This is the central body of a small rotary servo, 200,000 a year, locating motor, gears and angle sensor between an upper and a lower shell that meet it at heights 24.1 and 5.0 mm on a 20 x 40.5 outline. With heights from the lower shell's underside and y from the middle, it holds a 17 x 18 motor at y -10.2 (front face at 21.0, boss 5 x 1.4, pinion up to 24.4), 1.2 mm gear pins at y -1.2 from 21.0 and y -10.2 from 25.2, the second inside a gear hub hollowed to 7.1 that rests at 28.2, and at y 10.2 an 11 x 11 x 6.4 potentiometer (pilot 4 x 0.8, 3 mm shaft upward) below a 5.0 bush at 24.4 to 27.3 that loads this body with 77 N. A 15.7 mm wheel at y -1.2 runs from 22.9 to 23.9 and slides in sideways under the second pin's support; a board's top lies at 3.0, four 2 mm screws pass on 15.2 x 35.6, and a 5.6 x 3.5 lead grommet sits in the lower seam at +y.

One moulding in PBT-GF30 sets all the centres at the deck, so no separate plate adds its own error. A 1.2 mm deck from 21.3 to 22.5 divides gears from electronics.

The pin at y -10.2 stands over the motor's pinion, so a hood bridges that. It is open toward the middle, where the wheel slides in. The motor's boss centres in a 5.02 bore under the hood, and a cradle with crush ribs steadies the can.

The bush runs on a hollow journal of 4.97, through which the potentiometer's shaft rises; its pressure is 77 / (5 x 2.25) = 6.8 MPa. Two clips hold the potentiometer, with windows through the deck above their barbs so that the mould needs no side slides.

Pin sockets are ribbed too, since moulded bores scatter more than a press fit allows. The middle one is only 1.85 deep, as the motor lies below it. Lips at both seams locate the shells, and two ribs set the board's height.

The model, in CadQuery:

```python
"""Middle case."""

import math
import cadquery as cq

WIDTH = 20
LENGTH = 40.5
CORNER = 1
DRAFT = 0.5
TOP_SEAM = 24.1
LOW_SEAM = 5
WALL, FLOOR, INSIDE_R = 1.2, 1, 0.4
TOP_SKIRT, LAP, LOW_SKIRT, LOW_LAP, LAP_PLAY = 0.85, 0.8, 0.55, 0.6, 0.05  # lap joints at the seams, with play on each side
DECK_RIM = 1.7
DECK_TOP, DECK_UNDER = 22.5, 21.3
SCREW_PITCH, COLUMN_R = (15.2, 35.6), 1.9
SCREW_CLEAR = 2.2
SCREW_WAIST = (LOW_SEAM + TOP_SEAM) / 2  # the screws' holes widen both ways from here
LEAD_IN = 0.3
RIB_R = 0.3
RIB_BITE = 0.045
STAGE_1 = (0.3, 9, 51, 0.4, 20, 0.2)
STAGE_4 = (0.4, 16, 41, 0.2, 25, 0.07)
OUTPUT_Y = 10.2
MIDDLE_Y = OUTPUT_Y - STAGE_4[0] * (STAGE_4[1] + STAGE_4[2]) / 2
MOTOR_Y = MIDDLE_Y - STAGE_1[0] * (STAGE_1[1] + STAGE_1[2]) / 2
THRUST_GAP, END_PLAY = 0.05, 0.1  # under gear 1, and under the output gear's bush
WHEEL_GAP = 0.5  # between gears that overlap in plan; their float and wobble take 0.32 of it at most
GEAR_1_Z, GEAR_1_FACE = 22.9, 1
GEAR_2_Z = GEAR_1_Z + GEAR_1_FACE + WHEEL_GAP
PIN_D, PIN_CHAMFER = 1.2, 0.15
GEAR_BOSS_D = 3.6
LONG_PIN_Z = 21
SHORT_PIN_Z = 25.2
PIN_SEAT, PIN_RIBS, PIN_BITE = PIN_D - 0.01, 4, 0.03  # the pins are pressed into the middle case; crush ribs take up the mould's scatter
HOOD_D, HOOD_UNDER, HOOD_TOP, PIN_BOSS_D, HOOD_BOSS_TOP = 6.8, 24.7, 25.7, 3.2, 28.2
GEAR_1_ROOM_D, GEAR_1_SLIDE = 16.4, 0.7  # gear 1 slides in under the hood
BUSH_BORE = 5
BUSH_Z = GEAR_2_Z
JOURNAL_D, JOURNAL_TOP, JOURNAL_FOOT_D = BUSH_BORE - 0.03, 27, 8  # the journal's diameter is its upper limit: the mould is cut small there and opened toward it
MOTOR_D = 17
MOTOR_L = 18
MOTOR_Z = 21
MOTOR_BOSS_D = 5
CRADLE_T, CRADLE_H = 1, 7
MOTOR_RIBS = (60, 120, 225, 315)  # crush ribs round the can, two on the cradle and two on the screw columns
POT_W, POT_H, POT_PILOT_D, POT_PILOT_H = 11, 6.4, 4, 0.8
POT_SHAFT = 3
CLIP_W, CLIP_T, CLIP_BARB, CLIP_NOSE, CLIP_WINDOW = 4, 0.9, 0.38, 1.4, 1.1
SHUT_OFF = 3  # draft of the clips' sides and windows, where the mould's blades shut on its core
POCKET_W, POCKET_H, POCKET_RIB_PITCH = 8, 2.5, 6.4
SEAT_PLAY, LATCH_PLAY = 0.1, 0.2
CLIP_ROOT, CLIP_Z = POT_W / 2 + SEAT_PLAY + 0.1, DECK_UNDER - POT_H - LATCH_PLAY
MOTOR_SEAT_D = MOTOR_BOSS_D + 0.02  # a pilot, which sets the first mesh
HOOD_ROOM = [(0, MOTOR_Z), (MOTOR_SEAT_D + 2 * LEAD_IN, MOTOR_Z), (MOTOR_SEAT_D, MOTOR_Z + LEAD_IN), (MOTOR_SEAT_D, DECK_TOP), (MOTOR_SEAT_D - 0.4, HOOD_UNDER), (0, HOOD_UNDER)]
BOARD_T = 0.8
BOARD_Z = MOTOR_Z - MOTOR_L - BOARD_T
BOARD_RIB_Y = 13
BOARD_RIB_X = 7.6
GROMMET_NOTCH = (6, 3)  # squeezes the neck's walls by 22%, so that they grip the lead
LEAN = math.tan(math.radians(DRAFT))
CORNERS = [(i * SCREW_PITCH[0] / 2, j * SCREW_PITCH[1] / 2) for i in (-1, 1) for j in (-1, 1)]


def at(y, z, x=0):
    """A level workplane with its origin at x, y, z."""
    return cq.Workplane("XY", origin=(x, y, z))


def outline(z, inset=0):
    """The case's plan at height z, set in from its outside."""
    plan = cq.Sketch().rect(WIDTH - 2 * inset, LENGTH - 2 * inset).vertices().fillet(max(CORNER - inset, 0.4)).reset()
    return at(0, z).placeSketch(plan)


def room(inset=0, column=COLUMN_R):
    """The plan inside the walls, between the screw columns."""
    radius = column + inset
    x, y = SCREW_PITCH[0] - 2 * radius, SCREW_PITCH[1] - 2 * radius
    column_corners = cq.selectors.BoxSelector((-x / 2 - 0.01, -y / 2 - 0.01, -1), (x / 2 + 0.01, y / 2 + 0.01, 1))
    return (
        cq.Sketch()
        .rect(WIDTH - 2 * (WALL + inset), y)
        .rect(x, LENGTH - 2 * (WALL + inset))
        .clean()
        .vertices(column_corners)
        .fillet(radius)
        .reset()
        .vertices(">X or <X or >Y or <Y")
        .fillet(INSIDE_R)
        .reset()
    )


def turned(points, x=0, y=0):
    """Revolves a half section about the upright through x, y. Its corners are (diameter, z)."""
    half = cq.Workplane("XZ", origin=(x, y, 0)).polyline([(d / 2, z) for d, z in points]).close()
    return half.revolve(360, (0, 0, 0), (0, 1, 0))


def bore(d, mouth, bottom, x=0, y=0, lead=LEAD_IN, narrowing=0):
    """A hole from height mouth to height bottom, with a lead-in chamfer."""
    inward = math.copysign(lead, bottom - mouth)
    return turned([(0, mouth), (d + 2 * lead, mouth), (d, mouth + inward), (d - narrowing, bottom), (0, bottom)], x, y)


def pin_seat(mouth, bottom, y):
    """A socket whose crush ribs grip a gear pin."""
    ribs = at(y, bottom).polarArray(PIN_D / 2 - PIN_BITE + RIB_R, 45, 360, PIN_RIBS).circle(RIB_R).extrude(mouth - bottom)
    socket = at(y, bottom).circle(PIN_SEAT / 2).extrude(mouth - bottom).cut(ribs)
    return socket.union(turned([(0, mouth), (PIN_D + 2 * PIN_CHAMFER, mouth), (0, mouth - PIN_D / 2 - PIN_CHAMFER)], y=y))


def polar(radius, angle):
    return radius * math.cos(angle), radius * math.sin(angle)


def clip_window(z, side):
    """Section at height z of the way from one clip's barb up through the deck."""
    lean = math.tan(math.radians(SHUT_OFF))
    across = CLIP_WINDOW + lean * (z - CLIP_Z)
    return at(OUTPUT_Y, z, side * (CLIP_ROOT - across / 2)).rect(across, CLIP_W + 2 * lean * (z - DECK_UNDER)).val()


lip_z, lip_top = LOW_SEAM - LOW_LAP, TOP_SEAM + LAP
pot_side, barb = POT_W / 2 + SEAT_PLAY, POT_W / 2 - CLIP_BARB
case = outline(LOW_SEAM).extrude(TOP_SEAM - LOW_SEAM, taper=DRAFT)
# Lips, gear deck and screw columns
case = case.union(outline(lip_z, LOW_SKIRT + LAP_PLAY).extrude(LOW_LAP).faces("<Z").edges().chamfer(LEAD_IN / 2))
case = case.union(outline(TOP_SEAM, TOP_SKIRT + LAP_PLAY).extrude(LAP).faces(">Z").edges().chamfer(LEAD_IN))
gear_room = room(DECK_RIM - WALL, COLUMN_R + WALL - DECK_RIM + 0.1)
case = case.cut(at(0, DECK_TOP).placeSketch(gear_room).extrude(lip_top - DECK_TOP))
motor_room = (
    at(0, lip_z)
    .placeSketch(room(), room(LEAN * (DECK_UNDER - lip_z)).moved(cq.Location(cq.Vector(0, 0, DECK_UNDER - lip_z))))
    .loft(ruled=True)
    .faces(">Z")
    .edges()
    .fillet(INSIDE_R - 0.1)
)
case = case.cut(motor_room)
mouth = SCREW_CLEAR + 2 * LEAN * (SCREW_WAIST - lip_z)
for x, y in CORNERS:
    case = case.cut(turned([(0, lip_z), (mouth, lip_z), (SCREW_CLEAR, SCREW_WAIST), (mouth, lip_top), (0, lip_top)], x, y))
grommet_notch = (
    cq.Workplane("XZ", origin=(0, LENGTH / 2 - 2 * WALL, LOW_SEAM))
    .rect(*GROMMET_NOTCH)
    .extrude(-3 * WALL)
    .edges("|Y")
    .fillet(0.6)
)
case = case.cut(grommet_notch)

# Hood over the motor pinion, open toward gear 1; it carries the short pin
hood = at(MOTOR_Y, DECK_TOP).circle(HOOD_D / 2).extrude(HOOD_TOP - DECK_TOP, taper=1)
hood = hood.cut(at(MIDDLE_Y, DECK_TOP).circle(GEAR_1_ROOM_D / 2).extrude(HOOD_TOP - DECK_TOP, taper=-1))
case = case.union(hood)
# Motor seat and cradle
case = case.union(turned([(0, MOTOR_Z), (MOTOR_BOSS_D + 3, MOTOR_Z), (MOTOR_BOSS_D + 3.4, DECK_UNDER), (0, DECK_UNDER)], y=MOTOR_Y))
case = case.cut(turned(HOOD_ROOM, y=MOTOR_Y))
case = case.union(turned([(0, HOOD_UNDER), (PIN_BOSS_D, HOOD_UNDER), (PIN_BOSS_D - 0.1, HOOD_BOSS_TOP), (0, HOOD_BOSS_TOP)], y=MOTOR_Y))
case = case.cut(pin_seat(HOOD_BOSS_TOP, SHORT_PIN_Z, MOTOR_Y))
wing_y = MOTOR_Y + 0.75 * MOTOR_D / 2
cradle = (
    at(MOTOR_Y, DECK_UNDER)
    .circle(MOTOR_D / 2 + SEAT_PLAY + CRADLE_T)
    .extrude(-CRADLE_H, taper=DRAFT)
    .intersect(at(wing_y + MOTOR_D / 2, DECK_UNDER).rect(WIDTH, MOTOR_D).extrude(-CRADLE_H, taper=DRAFT))
    .union(at(wing_y + CRADLE_T / 2, DECK_UNDER).rect(WIDTH - WALL, CRADLE_T).extrude(-CRADLE_H, taper=DRAFT))
    .cut(at(MOTOR_Y, DECK_UNDER).circle(MOTOR_D / 2 + SEAT_PLAY).extrude(-CRADLE_H, taper=-DRAFT))
)
case = case.union(cradle)
rib_foot = DECK_UNDER - CRADLE_H + 2 * LEAD_IN
for angle in MOTOR_RIBS:
    x, y = polar(MOTOR_D / 2 - RIB_BITE + RIB_R, math.radians(angle))
    case = case.union(turned([(0, DECK_UNDER), (2 * RIB_R, DECK_UNDER), (2 * (RIB_R - LEAN * (DECK_UNDER - rib_foot)), rib_foot), (0, rib_foot - LEAD_IN)], x, MOTOR_Y + y))

# Socket of the long pin, on which gear 1 stands; it runs through the deck into a boss on the cradle
thrust = GEAR_1_Z - THRUST_GAP
case = case.union(turned([(0, DECK_TOP), (GEAR_BOSS_D + 0.4, DECK_TOP), (GEAR_BOSS_D, thrust), (0, thrust)], y=MIDDLE_Y))
boss_h = DECK_UNDER - LONG_PIN_Z + FLOOR
boss = at(MIDDLE_Y, DECK_UNDER).circle(GEAR_BOSS_D / 2).extrude(-boss_h)
boss = boss.cut(at(MOTOR_Y, DECK_UNDER).circle(MOTOR_D / 2 + SEAT_PLAY + CRADLE_T / 2).extrude(-boss_h))
case = case.union(boss)
case = case.cut(pin_seat(thrust, LONG_PIN_Z, MIDDLE_Y))

# Hollow journal of the output gear, on a foot that is cut back for gear 1
foot_h = BUSH_Z - END_PLAY - DECK_TOP
foot = at(OUTPUT_Y, DECK_TOP).circle(JOURNAL_FOOT_D / 2).extrude(foot_h)
foot = foot.cut(at(MIDDLE_Y + GEAR_1_SLIDE / 2, DECK_TOP).circle(GEAR_1_ROOM_D / 2 + GEAR_1_SLIDE / 3).extrude(foot_h))
case = case.union(foot)
case = case.union(at((OUTPUT_Y + LENGTH / 2 - WALL) / 2, DECK_TOP).box(1, LENGTH / 2 - WALL - OUTPUT_Y, 0.8, centered=(True, True, False)))
case = case.union(turned([(0, DECK_TOP), (JOURNAL_D, DECK_TOP), (JOURNAL_D, JOURNAL_TOP - 0.2), (JOURNAL_D - 0.4, JOURNAL_TOP), (0, JOURNAL_TOP)], y=OUTPUT_Y))
case = case.cut(bore(POT_PILOT_D + SEAT_PLAY, DECK_UNDER, DECK_UNDER + POT_PILOT_H + 0.2, y=OUTPUT_Y))
case = case.cut(bore(POT_SHAFT + 0.35, DECK_UNDER, JOURNAL_TOP, y=OUTPUT_Y, narrowing=0.1))

# Potentiometer's pocket: two walls whose crush ribs keep it from turning, and two clips, each with a window over its barb
for y in (OUTPUT_Y - pot_side - 0.5, OUTPUT_Y + pot_side + 0.5):
    case = case.union(at(y, DECK_UNDER).rect(POCKET_W, 1).extrude(-POCKET_H, taper=1))
rib_y, rib_end = POT_W / 2 - RIB_BITE + RIB_R, DECK_UNDER - POCKET_H + LEAD_IN
for x in (-POCKET_RIB_PITCH / 2, POCKET_RIB_PITCH / 2):
    for y in (OUTPUT_Y - rib_y, OUTPUT_Y + rib_y):
        case = case.union(turned([(0, DECK_UNDER), (2 * RIB_R, DECK_UNDER), (2 * RIB_R, rib_end + 2 * LEAD_IN), (0, rib_end)], x, y))
clips = (
    cq.Workplane("XZ", origin=(0, OUTPUT_Y, 0))
    .polyline([(CLIP_ROOT, DECK_UNDER), (pot_side, CLIP_Z), (barb, CLIP_Z), (barb, CLIP_Z - 0.2), (CLIP_ROOT, CLIP_Z - CLIP_NOSE),
               (CLIP_ROOT + CLIP_T - 0.1, CLIP_Z - CLIP_NOSE), (CLIP_ROOT + CLIP_T, DECK_UNDER)])
    .close()
    .extrude(CLIP_W / 2, both=True)
    .mirror("YZ", union=True)
    .intersect(at(OUTPUT_Y, DECK_UNDER).rect(WIDTH, CLIP_W).extrude(-(DECK_UNDER - CLIP_Z + CLIP_NOSE), taper=SHUT_OFF))
)
case = case.union(clips)
for side in (-1, 1):
    case = case.cut(cq.Workplane(obj=cq.Solid.makeLoft([clip_window(DECK_UNDER, side), clip_window(DECK_TOP, side)], True)))

# Two ribs set the board's height at the lead's end
board_top, rib_w = BOARD_Z + BOARD_T, WIDTH / 2 - WALL - BOARD_RIB_X
for side in (-1, 1):
    rib = at(BOARD_RIB_Y, DECK_UNDER, side * (BOARD_RIB_X + (rib_w + 0.1) / 2)).rect(rib_w + 0.5, WALL)
    case = case.union(rib.extrude(-(DECK_UNDER - lip_z), taper=DRAFT))
    foot = at(BOARD_RIB_Y, board_top, side * (BOARD_RIB_X + (rib_w - 0.2) / 2))
    case = case.union(foot.box(rib_w - 0.2, 0.8, lip_z - board_top, centered=(True, True, False)))

result = case
```
